This rod links an air cylinder under a wafer washer's deck to the splash cover above, and lifts it 80 mm; two work side by side on each cover, and 48 are needed a year. Above the deck, with the cover down, the cylinder's nose ends at 5 mm and its M8 piston rod, threaded for 20 mm, at 29 mm; a guide bush with a 12 mm bore and a wiper lip lies from 103 to 125 mm, and the 4 mm ear of the cover, with a 6.6 mm hole, rests at 185 mm. The cylinder pushes with 157 N and pulls with 130 N, the rod is put in from above through the fitted bush, and its upper part stands in hot cleaner and rinse water.

The bush asks for 12 mm, so I take ground and polished bar of that size in 316L, to h9 and Ra 0.4 or finer, and only face, chamfer and tap its ends and mill the two flats described below. A surface as drawn would be too rough: it would wear the wiper's lip, and liquid would then get past it.

The length is 172 mm, from the ear at 185 down to 13. That foot has to suit both ends of the stroke: with the cover down it stays 8 mm above the cylinder's nose, and with the cover up, at 93, it still reaches 10 mm below the bush.

The piston rod then screws in by 16 mm, twice its diameter, and the thread is 18 deep so that it doesn't bottom. The weakest section is the 2 mm wall round that M8 thread: 157 N / 63 mm² = 2.5 MPa, which is very little. An M6 thread in the top, 12 mm deep, takes the ear's screw. A plain round rod would have nothing to hold it by while that screw is tightened, and it would turn on the M8 thread, which has no lock nut. So it has two flats, 10 mm across and 8 mm long, from 5 to 13 mm below its top, where they never reach the bush; they leave 76 mm² round the M6 thread, more than the foot has. The M8 thread goes together with medium thread locker. The foot has the larger chamfer, 1 mm, because it enters the bush and its wiper first.

The model, in build123d:

```python
"""Cover rod. Its foot is at z = 0, which lies 13 above the deck with the cover down; EAR_Z and COVER_ROD_Z are heights above the deck."""

import math
from build123d import *

class Bevel(float):
    """At a corner of an outline: a chamfer in place of a radius."""


PITCH = {3: 0.5, 4: 0.7, 5: 0.8, 6: 1, 8: 1.25, 10: 1.5, 12: 1.75, 16: 2, 20: 2.5}
LEAD_IN, BIG_LEAD_IN = Bevel(0.5), Bevel(1)
TAP_RUNOUT = 2  # pitches of drilled hole under a blind thread
ROD_D = 8
ROD_OUT = 44  # from the nose's shoulder to the tip of the rod, drawn in
DECK_T = 15
EAR_Z = 185
COVER_ROD_Z = 13
COVER_ROD_FLATS, FLATS_BELOW_TOP = 10, (5, 13)  # the size across them, and where they begin and end
CENTRE = [(0, 0)]


def raised(sketch, span, axis="Z", mode=Mode.ADD):
    low, high = sorted(span)
    plane = {"X": Plane.YZ.offset(low), "Y": Plane.XZ.offset(-high), "Z": Plane.XY.offset(low)}[axis]
    extrude(plane * sketch, high - low, dir=plane.z_dir, mode=mode)


def boss(d, span, at=CENTRE, axis="Z", mode=Mode.ADD):
    with BuildSketch(mode=Mode.PRIVATE) as outline:
        with Locations(*at):
            Circle(d / 2)
    raised(outline.sketch, span, axis, mode)


def holes(d, span, at=CENTRE, axis="Z"):
    boss(d, span, at, axis, Mode.SUBTRACT)


def tapped(d, span, at=CENTRE, axis="Z", pitch=None):
    """Blind threads from span[0] to span[1], with the tap drill's hole under them."""
    (mouth, floor), pitch = span, pitch or PITCH[d]
    holes(d, span, at, axis)
    holes(tap_drill(d, pitch), (floor, floor + math.copysign(TAP_RUNOUT * pitch, floor - mouth)), at, axis)


def tap_drill(d, pitch):
    return math.ceil(round(10 * (d - pitch), 3)) / 10


def polygon(corners):
    """A sketch through corners (u, v), or (u, v, radius or Bevel) where they are rounded or chamfered."""
    with BuildSketch(mode=Mode.PRIVATE) as outline:
        Polygon(*[corner[:2] for corner in corners], align=None)
        for u, v, size in (corner for corner in corners if len(corner) == 3):
            (chamfer if isinstance(size, Bevel) else fillet)(outline.vertices().sort_by_distance((u, v, 0))[0], size)
    return outline.sketch


def turned(profile, mode=Mode.ADD):
    """A profile of corners (r, z), revolved about Z."""
    revolve(Plane.XZ * polygon(profile), Axis.Z, mode=mode)


PIECES = {}
WETTED = ("stainless steel 316L", "polished stainless steel")


def listed(maker, entry, name=None):
    maker.piece = name or maker.__name__.removeprefix("make_").replace("_", " ").capitalize()
    PIECES[maker.piece] = entry
    return maker


def made(stock, **more):
    return lambda maker: listed(maker, {"folder": maker.__name__.removeprefix("make_"), "material": stock[0], "finish": stock[1], **more})


@made(WETTED)
def make_cover_rod():
    """A spanner on its flats holds it while the ear's screw is tightened. Its M8 thread goes together with medium thread locker."""
    length = EAR_Z - COVER_ROD_Z
    with BuildPart() as rod:
        turned([(0, 0), (6, 0, BIG_LEAD_IN), (6, length, LEAD_IN), (0, length)])
        tapped(ROD_D, (0, ROD_OUT - DECK_T - COVER_ROD_Z + 2))
        tapped(6, (length, length - 12))
        for side in (-1, 1):
            near, far = side * COVER_ROD_FLATS / 2, side * 7
            raised(polygon([(near, -6), (far, -6), (far, 6), (near, 6)]), [length - z for z in FLATS_BELOW_TOP], mode=Mode.SUBTRACT)
    return rod.part


result = make_cover_rod()
```
